A robot's foot and its magnetic base have bolt patterns that do not match. Design what goes between them, with the base's flat top as z = 0 and angles counted about the robot's axis. The base has three M10 threads, 21 mm deep, on a 114 mm circle at 90°, 210° and 330°. Outside these, magnet covers rise past the top, with their inner faces 92 mm from the axis.

The foot is 149 mm across. It brings four M8 screws that reach 14 mm below it, on a 132 mm circle at −13° and every 90° on, and two 8 mm dowels on that circle at 9.5° and 189.5°. In a stop the joint bears up to 150 N m of tilt or 150 N m of twist. It is carried by hand with the robot. Make 200 a year.

The two circles are only 9 mm apart in radius, so screws from both sides must share the same ring of metal. One plate can do it if the M10 heads vanish below the foot. I sink them 14 mm and keep 17 mm beneath; together that sets the thickness of 31 mm. An M10 × 35 screw then enters the base by 18 mm.

The M8 threads are blind, 17 mm deep. At the closest pair, 77° and 90°, the thread clears the M10 counterbore by about 3.5 mm. The dowel holes are reamed to 7.98 mm, so the pins stay in the plate when the foot is lifted off.

The outline is an octagon, 156 mm across flats, which supports the whole foot. Its corners are rounded to 20 mm and stay at least 9 mm from the magnet covers. An 80 mm bore takes out weight. The plate is milled from 6061 and anodised.

The part in build123d (millimetres):

```python
"""Adapter plate."""

from dataclasses import dataclass
from functools import cache
from build123d import *

PITCH = {2: 0.4, 2.5: 0.45, 3: 0.5, 4: 0.7, 5: 0.8, 6: 1, 8: 1.25, 10: 1.5}
CLEAR = {2: 2.4, 2.5: 2.9, 3: 3.4, 4: 4.5, 5: 5.5, 6: 6.6, 8: 9, 10: 11}
COUNTERBORE = {3: 6.5, 4: 8, 5: 10, 6: 11, 8: 15, 10: 18}
LEAD_IN = 0.5
FOOT_CIRCLE = 132
FOOT_DOWEL_ANGLE = 67.5
BASE_BORE = 80
PLATE_AF, PLATE_T = 156, 31
BASE_TURN, FOOT_TURN = -9, -67


@dataclass(frozen=True)
class Holes:
    """A pattern of like holes. Each place lies in a hole's mouth, with z pointing out of the metal."""
    name: str
    at: list
    d: float
    depth: float
    tapped: bool = False
    through: bool = False
    reamed: bool = False
    counterbore: tuple = None
    countersink: float = 0
    fine: float = 0

    pitch = property(lambda h: h.fine or PITCH[h.d])
    drilled = property(lambda h: h.depth + 3 * h.pitch if h.tapped and not h.through else h.depth)
    seats = property(lambda h: [at * Pos(0, 0, -h.counterbore[1] if h.counterbore else 0) for at in h.at])


def drill(*patterns):
    for holes in patterns:
        with Locations(*holes.at):
            if holes.counterbore:
                CounterBoreHole(holes.d / 2, holes.counterbore[0] / 2, holes.counterbore[1], holes.depth)
            elif holes.countersink:
                with Locations((0, 0, LEAD_IN)):
                    CounterSinkHole(holes.d / 2, holes.countersink / 2 + LEAD_IN, holes.depth + LEAD_IN, 90)
            else:
                Hole(holes.d / 2, holes.depth)
            if holes.drilled > holes.depth:
                Hole((holes.d - holes.pitch) / 2, holes.drilled)


def bolt_circle(d, count, z, start=0, down=False):
    return [Rot(0, 0, start + k * 360 / count) * Pos(d / 2, 0, z) * Rot(180 * down, 0, 0) for k in range(count)]


def adapter_plate_holes():
    turn = FOOT_TURN - BASE_TURN
    return (Holes("plate screws", bolt_circle(114, 3, PLATE_T, 90), CLEAR[10], PLATE_T, through=True, counterbore=(COUNTERBORE[10], 14)),
            Holes("foot bolts", bolt_circle(FOOT_CIRCLE, 4, PLATE_T, turn + 45), 8, 17, tapped=True),
            Holes("dowels", bolt_circle(FOOT_CIRCLE, 2, PLATE_T, turn + FOOT_DOWEL_ANGLE), 7.98, 12, reamed=True))


@cache
def make_adapter_plate():
    with BuildPart() as plate:
        with BuildSketch() as outline:
            RegularPolygon(PLATE_AF / 2, 8, major_radius=False, rotation=22.5)
            fillet(outline.vertices(), 20)
            Circle(BASE_BORE / 2, mode=Mode.SUBTRACT)
        extrude(amount=PLATE_T)
        drill(*adapter_plate_holes())
    return plate.part


result = make_adapter_plate()
```
